- Supports the free edge of a small plate that carries cable couplers, in the foot of a tower built from slotted profile.
- Datum: top of the shelf it stands on.
- Above it, the underside of a rung at 321 mm. The rung is 50 mm wide.
- Ends: one M8 corner bracket at the shelf and one at the rung, both on the same side.
- Coupler plate: two M5 screws, one above the other, at 131 and 201 mm. Its other edge sits on a post 220 mm away, flush with the rung's inner face.
- Load: about 100 N when someone pulls a plug.
- Quantity: 6 a year.

The plate needs a second support flush with the post's face, and the rung above is 50 mm wide. A 50 × 50 mm slotted profile under it lines up on both sides, so the plate lies flat without packing.

I cut it to 320 mm, 1 mm less than the gap, so that it goes in sideways between shelf and rung after both are fixed. The brackets take up the difference.

The grooves hold nuts for the brackets and for the plate's M5 screws at any height, so there is nothing to drill or tap. It is a plain saw cut from anodised 6063.

Strength isn't in question. Even 100 N at mid-length gives 100 × 320 / 4 = 8 N m, under 1 MPa in this section.

The part in build123d (millimetres):

```python
"""Upright."""

from functools import cache
from typing import NamedTuple
from build123d import *

UP = (0, 0, 1)
HANGING = (Align.CENTER, Align.CENTER, Align.MAX)
COUNTERBORE = {2.5: 5, 3: 6, 4: 8, 5: 10, 6: 11, 8: 15}
SUNK_HEAD = 2.24  # ISO 10642: head over thread
LEAD_IN = 0.5
DRILL_POINT = 0.3  # height of a drill's point over its diameter
GRID = 50
PROFILE_W = 2 * GRID
PROFILE_R = 3
CORE_BORE = 6.8  # core size of M8
CORES = (-GRID / 2, GRID / 2)
GROOVE, LIP, GROOVE_DEPTH = 8, 4.5, 16
CHAMBER_W, CHAMBER_DEPTH = 27, 9
PROFILE_WALL = 2.5


class Guide(NamedTuple):
    """Profile rail and block to ISO 12090-1."""
    size: int
    width: float
    height: float
    waist: float
    screw: int
    hole: float
    head: float
    sink: float
    top: float
    gap: float
    block_w: float
    block_l: float
    steel_l: float
    along: float
    across: float
    deep: float


GUIDE_X = Guide(25, 23, 22, 16.6, 6, 7, 11, 9, 40, 5.5, 48, 84, 58, 35, 35, 8)
SLEEPER_Z = 15
BEAM_Z = SLEEPER_Z + GRID
BED_TOP = BEAM_Z + PROFILE_W
X_PLATE_Z, X_PLATE_T = BED_TOP + GUIDE_X.top, 20
TOWER_TOP = 2770
PAD_T = 19
PAD_SHIM_T = 1
TOWER_Z = X_PLATE_Z + X_PLATE_T + PAD_SHIM_T + PAD_T
RUNG_PITCH = 475
RUNG_Z = [TOWER_Z + GRID, TOWER_Z + GRID + PROFILE_W, *(TOWER_TOP - GRID - RUNG_PITCH * k for k in range(4, -1, -1))]
FOOT_TOP = RUNG_Z[1] + GRID
SHELF_T = 4
UPRIGHT_Z = FOOT_TOP + SHELF_T
UPRIGHT_TOP = RUNG_Z[2] - GRID
UPRIGHT_L = UPRIGHT_TOP - UPRIGHT_Z - 1


def at(origin, z=UP, x=None):
    return Location(Plane(origin, x_dir=x, z_dir=z))


def cut_holes(*rows):
    for row in rows:
        with Locations(*[at(spot, -Vector(row.way)) for spot in row.spots]):
            Cylinder((row.d if row.kind == "tapped" else row.drill) / 2, row.depth, align=HANGING, mode=Mode.SUBTRACT)
            if row.sink:
                Cylinder(COUNTERBORE[row.d] / 2, row.sink, align=HANGING, mode=Mode.SUBTRACT)
            if row.kind == "sunk":
                Cone(row.d / 2, SUNK_HEAD * row.d / 2, (SUNK_HEAD - 1) * row.d / 2, align=HANGING, mode=Mode.SUBTRACT)
            if row.kind in ("seat", "reamed"):
                Cone(row.d / 2, row.d / 2 + LEAD_IN, LEAD_IN, align=HANGING, mode=Mode.SUBTRACT)
            if row.blind and row.kind != "seat":
                Cylinder(row.drill / 2, row.drilled, align=HANGING, mode=Mode.SUBTRACT)
                with Locations((0, 0, -row.drilled)):
                    Cone(0, row.drill / 2, DRILL_POINT * row.drill, align=HANGING, mode=Mode.SUBTRACT)


def plate(outline, thickness, *rows):
    with BuildPart() as part:
        extrude(outline, thickness)
        cut_holes(*rows)
    return part.part


@cache
def profile_section(cores=CORES):
    """Grooves round each core bore, four corner voids, and a void between two cores. The die's small radii are left off"""
    core, wing = GRID / 2 - GROOVE_DEPTH, GRID / 2 - CHAMBER_DEPTH
    groove = [(GROOVE / 2, GRID / 2), (GROOVE / 2, GRID / 2 - LIP), (CHAMBER_W / 2, GRID / 2 - LIP), (CHAMBER_W / 2, wing), (core - PROFILE_WALL, core)]
    void = [(GRID / 2 - core, core - PROFILE_WALL), (GRID / 2 - wing, wing - PROFILE_WALL), (GRID / 2 - wing, GRID / 2 - PROFILE_WALL)]
    void = [(x, -y) for x, y in void[::-1]] + void
    corner = GRID / 2 - PROFILE_WALL - wing
    with BuildSketch() as section:
        RectangleRounded(len(cores) * GRID, GRID, PROFILE_R)
        with Locations(*[Location((x, 0, 0), turn) for x in cores for turn in (0, 180)], Location((cores[0], 0, 0), 90), Location((cores[-1], 0, 0), -90)):
            Polygon(*groove[::-1], *[(-x, y) for x, y in groove], align=None, mode=Mode.SUBTRACT)
        if len(cores) > 1:
            Polygon(*void, *[(-x, -y) for x, y in void], align=None, mode=Mode.SUBTRACT)
        with GridLocations(cores[-1] - cores[0] + 2 * wing + corner, 2 * wing + corner, 2, 2):
            Rectangle(corner, corner, mode=Mode.SUBTRACT)
        with GridLocations(GRID, 0, len(cores), 1):
            Circle(CORE_BORE / 2, mode=Mode.SUBTRACT)
    return section.sketch


def square_section():
    return profile_section((0,))


result = plate(square_section(), UPRIGHT_L)
```
